A circuit breaker snaps open and shut through a folding toggle, and this part is its knee. From the middle plane outward on each side it carries an upper link from 0.9 to 1.9 mm, a lower link from 2.0 to 3.0 mm, both with 3.1 mm holes, and the hook of a 1.5 mm wire spring at 7.05 mm that pulls with up to 105 N; the lower link pushes the same way with up to 40 N. The links and hooks turn on it at every operation, the upper links must not close in on each other, the hooks must not wander, and the legs of a moving yoke leave 11.1 mm on each side; 200,000 a year.

Each spring pulls well outside the links, so bending governs. From hook to upper link the lever is 7.05 - 1.4 = 5.65 mm, and from the lower link 2.5 - 1.4 = 1.1 mm: 105 × 5.65 + 40 × 1.1 = 637 Nmm. On a 3 mm pin that is 637/2.65 = 240 MPa. Soft steel would have little left for the snap and would wear under the hooks, so the pin is 23MnB4, hardened to 38 HRC and blackened.

A collar 4.4 mm across and 1.7 mm long fills the 1.8 mm between the upper links and keeps them apart. It is cold headed from the wire, which saves turning the rest down.

Two grooves, 1.45 mm wide and 2.5 mm across at the bottom, hold the hooks at 7.05 mm. They are rolled before hardening. They lie where the bending is small, so the thinner section does no harm. The pin ends 9.05 mm from the middle, which leaves a rim outside each groove and about 2 mm to the yoke.

The model, in build123d:

```python
"""Knee pin."""

from build123d import *

SIDES = (-1, 1)
DRAFT = 0.6
PIN = 3
UPPER_X = 0.9
SPRING_X = 7.05
GROOVE_D = 2.5
GROOVE_W = 1.45
ADD = Mode.ADD
CUT = Mode.SUBTRACT


def prism(shape, start, end, mode=ADD, plane=Plane.XY, taper=DRAFT):
    """Extrudes a flat shape from one level to another; it narrows by the draft on the way."""
    with BuildPart(mode=Mode.PRIVATE) as feature:
        extrude(shape, end - start)
        if taper:
            draft(feature.faces().filter_by(Plane.XY, reverse=True), Plane.XY, taper if end > start else -taper)
    add(plane.offset(start) * feature.part, mode=mode)


def disc(d, centre=(0, 0)):
    with BuildSketch(mode=Mode.PRIVATE) as sketch:
        with Locations(centre):
            Circle(d / 2)
    return sketch.sketch


def pin(*steps):
    """A round piece along z, from (diameter, start, end) of each step."""
    with BuildPart() as piece:
        for d, start, end in steps:
            prism(disc(d), start, end, taper=0)
    return piece.part


def tube(outer, inner, length):
    with BuildPart() as piece:
        prism(disc(outer), 0, length, taper=0)
        Hole(inner / 2)
    return piece.part


grooved = True

with BuildPart() as knee:
    add(pin((PIN, -SPRING_X - 2, SPRING_X + 2), (4.4, 0.05 - UPPER_X, UPPER_X - 0.05)))
    if grooved:
        with Locations([(0, 0, s * SPRING_X - GROOVE_W / 2) for s in SIDES]):
            add(tube(PIN + 1, GROOVE_D, GROOVE_W), mode=CUT)

result = knee.part
```
